This piece joins a robot's roll drive to its wrist body and holds the 6004 bearing (42 × 12 mm) of a tube on the roll axis.

Stations count from the wrist centre backward. The wrist body ends at 176 mm in a 100 × 100 mm face with a Ø52 recess 4.1 mm deep and four M8 threads on Ø76. The bearing lies from 172 to 184 mm. The drive's ring, Ø162, begins at 288 mm, with a Ø96 pilot 4 mm long and eight M5 threads on Ø149; those screws can be driven only from the wrist's side. Screw heads stand out of the ring's middle. Fitted on the outside: a hose clip (M4) at 218 mm and, opposite, an M16 × 1.5 plug at 220 mm and an M6 screw at 191 mm.

A blocked arm puts 1.13 kN across the axis, 334 mm ahead of the wrist centre. 300 a year.

Everything is round about one axis, so I turn it from 6061-T6 bar: a cup with its floor at the wrist and its flange at the drive.

The ring's pilot sets the bore at 96 mm. The M5 heads, 8.5 mm wide on Ø149, limit the outside to 140 mm; I take 136. Towards the flange the outside widens as a cone to Ø160, and eight milled scallops let screws and key through.

The floor is 12 mm thick. Its M8 screws go in through the open back before the drive is fitted. There the blocked arm makes 1.13 × 510 = 576 N m, or 3.7 kN on each of the two pulled screws. At the flange it is 703 N m, 2.4 kN on the most loaded M5.

The bearing's seat runs through the short pilot into the floor, against a shoulder. The plug gets a milled flat.

The part in CadQuery (millimetres):

```python
"""Wrist neck."""

import cadquery as cq

LEAD_IN = 0.5
PITCH = {3: 0.5, 4: 0.7, 5: 0.8, 6: 1, 8: 1.25, 10: 1.5, 12: 1.75, 14: 2, 16: 2, 20: 2.5, 25: 1.5}
CLEARANCE = {3: 3.4, 4: 4.5, 5: 5.5, 6: 6.6, 8: 9, 10: 11, 12: 13.5, 14: 15.5, 16: 17.5, 20: 22}
BEARINGS = {6001: (12, 28, 8), 6004: (20, 42, 12), 6804: (20, 32, 7), 6006: (30, 55, 13), 6014: (70, 110, 20), 6020: (100, 150, 24)}
NECK_FRONT = 176
NECK_BACK = 288
NECK_R, BAND_R, NECK_FLANGE, NECK_CIRCLE, NECK_WALL, NECK_BORE, BODY_CIRCLE, BODY_PILOT = 68, 81, 12, 149, 12, 96, 76, 52
NECK_PLUG_X, NECK_PAD, ZERO_THREAD = 220, 62, 10
NECK_SCREW_X = 191
NECK_SEAM = (184, 185)
CLIP_X = (378, 218, 126)
CLIP_THREAD = 8.5


def bearing_seat(number):
    """The N6 bore that grips a bearing's outer ring."""
    d = BEARINGS[number][1]
    return d - (0.012 if number == 6804 else 0.02)


def drill(z, circle, count, start, d, depth):
    """A bolt circle of holes, drilled down from z."""
    return (
        cq.Workplane("XY", origin=(0, 0, z))
        .polarArray(circle / 2, start, 360, count)
        .circle(d / 2)
        .extrude(-depth)
    )


def tap(thread, depth):
    """A blind tapped hole at the major diameter, drilled three pitches deeper."""
    core, end = (thread - PITCH[thread]) / 2, -depth - 3 * PITCH[thread]
    return (
        cq.Workplane("XZ")
        .polyline([
            (0, end - 0.6 * core), (core, end), (core, -depth),
            (thread / 2, -depth), (thread / 2, 0.5), (0, 0.5),
        ])
        .close()
        .revolve(360, (0, 0, 0), (0, 1, 0))
    )


BEND_BEARING_X = NECK_FRONT - 4
SCALLOP_D, SCALLOP_CIRCLE, NECK_PAD_LENGTH = 20, 159, 34

d, width = bearing_seat(6004), BEARINGS[6004][2]
floor, flange = NECK_FRONT + NECK_WALL, NECK_BACK - NECK_FLANGE
seat, lip, shoulder = d / 2, d / 2 - 3, BEND_BEARING_X + width
pilot, band, bore = BODY_PILOT / 2 - 0.02, BAND_R - 1, NECK_BORE / 2

# Half section as (radius, z), with a lead-in on the square outside corners
neck = (
    cq.Workplane("XZ")
    .polyline([
        (seat, BEND_BEARING_X + LEAD_IN), (seat + LEAD_IN, BEND_BEARING_X),
        (pilot - LEAD_IN, BEND_BEARING_X), (pilot, BEND_BEARING_X + LEAD_IN),
        (pilot, NECK_FRONT),
        (NECK_R - LEAD_IN, NECK_FRONT), (NECK_R, NECK_FRONT + LEAD_IN),
        (NECK_R, flange - 26),
        (band, flange),
        (band, NECK_BACK - LEAD_IN), (band - LEAD_IN, NECK_BACK),
        (bore + LEAD_IN, NECK_BACK), (bore, NECK_BACK - LEAD_IN),
        (bore, floor),
        (lip + LEAD_IN, floor), (lip, floor - LEAD_IN),
        (lip, shoulder + LEAD_IN), (lip + LEAD_IN, shoulder),
        (seat, shoulder),
    ])
    .close()
    .revolve(360, (0, 0, 0), (0, 1, 0))
)

# Scallops and screw holes
neck = (
    neck
    .cut(drill(flange, SCALLOP_CIRCLE, 8, 0, SCALLOP_D, flange - NECK_FRONT))
    .cut(drill(NECK_BACK, NECK_CIRCLE, 8, 0, CLEARANCE[5], NECK_FLANGE))
    .cut(drill(floor, BODY_CIRCLE, 4, 45, CLEARANCE[8], NECK_WALL))
)

# Flat pad on the -X side with its M16 plug thread
pad = cq.Workplane("XY", origin=(-NECK_PAD, 0, NECK_PLUG_X)).box(
    20, 100, NECK_PAD_LENGTH, centered=(False, True, True)
).translate((-20, 0, 0))
plug = cq.Workplane("YZ", origin=(-NECK_PAD, 0, NECK_PLUG_X)).circle(16 / 2).extrude(16)
neck = neck.cut(pad).cut(plug)

# Radial tapped holes
zero_screw = tap(6, ZERO_THREAD).rotate((0, 0, 0), (0, 1, 0), -90).translate((-NECK_R, 0, NECK_SCREW_X))
clip_screw = tap(4, CLIP_THREAD).rotate((0, 0, 0), (0, 1, 0), 90).translate((NECK_R, 0, CLIP_X[1]))
neck = neck.cut(zero_screw).cut(clip_screw)

# Seam groove
seam = (
    cq.Workplane("XY", origin=(0, 0, NECK_SEAM[0]))
    .circle(NECK_R + 0.5)
    .circle(NECK_R - 0.5)
    .extrude(NECK_SEAM[1] - NECK_SEAM[0])
)
neck = neck.cut(seam)

result = neck
```
